- One of two upright cheeks that hold a small camera by its sides; 6,000 a year.
- Datum: y from the aircraft's centre, nose negative; height from the deck.
- Deck and roof are 35 mm apart. Each has a slot 9.1 × 1.6 mm centred on y = -55: through the 3 mm deck, and 1.7 mm deep in the roof. No screws are available there, and nothing may rattle.
- Camera: M2 pivot screw at y = -62.5, height 22.3. A second M2 screw starts 6 mm straight below and swings 45° toward the nose.
- A soft pad must be keyed to the inner face without glue.
- Room: a standoff in front leaves space to y = -69 at its ends and -69.5 at heights 7 to 28. Arms begin at y = -43.
- Insulating and cheap.

A flat profile does the whole job, so the cheek is routed from 1.5 mm phenolic sheet in one set-up. That thickness slides into the 1.6 mm slots by hand. Stock sheet varies by about 0.15 mm either way, so any over 1.55 mm is sorted out before routing.

The shoulders are 34.8 mm apart against a 35 mm bay. Routed height and standoff length each vary by about 0.1 mm, so this leaves 0 to 0.4 mm under the roof. Shoulders 35.05 mm apart, for the roof to clamp, could be 0.15 mm short of it and rattle. Taller ones are no cure: they end 3.5 mm from the front standoff, where the roof can hardly bend. The soft pad stops the rattle instead, and its designer is asked to let its top edge stand 0.6 mm above the shoulders. The roof then squeezes the pad by 0.2 to 0.6 mm, and the pad's keys hold the plate down on the deck. A 22 mm camera leaves no room for pads between the cheeks. Each pad then goes on the outer face of the other cheek, keys inward, where the roof squeezes it just the same. The 9 mm tabs reach 2.8 mm down, short of the deck's underside, and 1.5 mm up, short of the blind slot's floor. Round reliefs of 1.8 mm at their roots let the shoulders seat despite the cutter's radius. The tab tips are chamfered 0.4 mm for entry.

Pivot hole and curved slot are 2.2 mm wide for M2. The front edge bulges to y = -69.2 to leave about 1.4 mm of sheet ahead of the slot, yet clears the standoff's waist. Two windows save mass and give the soft pad something to key into.

CAD program (CadQuery, mm):

```python
"""Camera plate, lying flat: x is the aircraft's y, y the height above the deck, z the thickness."""

import math

import cadquery as cq

SPACING = 35  # clear height between bottom and top plate
M2_CLEAR = 2.2
CAMERA_T, CAMERA_R = 1.5, 1
CAMERA_PLAY = 0.2  # under the top plate, which squeezes the soft pad that stands above the shoulders
CAMERA_H = SPACING - CAMERA_PLAY
CAMERA_EDGE = [(-45, 0), (-45.5, 7), (-49, 14), (-49, 20), (-45.5, 28), (-45, CAMERA_H),
               (-65.5, CAMERA_H), (-65, 25.5), (-69.2, 21), (-69.2, 16), (-66, 9), (-65.5, 5), (-68, 2), (-68, 0)]
CAMERA_WINDOWS = [[(-50.5, 30.3), (-58.5, 30.7), (-61, 27), (-52.7, 19)], [(-50, 4.2), (-61, 4.2), (-62.8, 10), (-54.7, 13.5)]]
PIVOT = (-62.5, 22.3)
TILT_R, TILT_RANGE = 6, 45  # the camera's second M2 screw runs in this arc; a 22 mm camera tilts as far as the nose standoffs let it
TAB_Y, TAB_L = -55, 9
TAB_DOWN, TAB_UP, TAB_LEAD = 2.8, 1.5, 0.4
TAB_RELIEF_D = 1.8  # at the roots of the tabs


def outline(points, radius):
    """A plate with round corners."""
    return cq.Workplane("XY").polyline(points).close().extrude(CAMERA_T).edges("|Z").fillet(radius)


def camera_holes():
    """The pivot, and the arc for the screw that locks the tilt."""
    def at(r, angle):
        a = math.radians(angle)
        return (PIVOT[0] + r * math.cos(a), PIVOT[1] + r * math.sin(a))

    inner, outer = TILT_R - M2_CLEAR / 2, TILT_R + M2_CLEAR / 2
    start, middle, end = -90, -90 - TILT_RANGE / 2, -90 - TILT_RANGE
    slot = (
        cq.Workplane("XY")
        .moveTo(*at(outer, start))
        .threePointArc(at(outer, middle), at(outer, end))
        .tangentArcPoint(at(inner, end), relative=False)
        .threePointArc(at(inner, middle), at(inner, start))
        .tangentArcPoint(at(outer, start), relative=False)
        .close()
        .extrude(CAMERA_T)
    )
    pivot = cq.Workplane("XY").pushPoints([PIVOT]).circle(M2_CLEAR / 2).extrude(CAMERA_T)
    return slot, pivot


tabs = (
    cq.Workplane("XY")
    .center(TAB_Y, (CAMERA_H + TAB_UP - TAB_DOWN) / 2)
    .rect(TAB_L, TAB_DOWN + CAMERA_H + TAB_UP)
    .extrude(CAMERA_T)
    .edges("|Z")
    .chamfer(TAB_LEAD)
)
reliefs = (
    cq.Workplane("XY")
    .center(TAB_Y, CAMERA_H / 2)
    .rarray(TAB_L + TAB_RELIEF_D, CAMERA_H, 2, 2)
    .circle(TAB_RELIEF_D / 2)
    .extrude(CAMERA_T)
)

plate = outline(CAMERA_EDGE, CAMERA_R).union(tabs).cut(reliefs)
for window in CAMERA_WINDOWS:
    plate = plate.cut(outline(window, CAMERA_R))
for hole in camera_holes():
    plate = plate.cut(hole)

result = plate
```
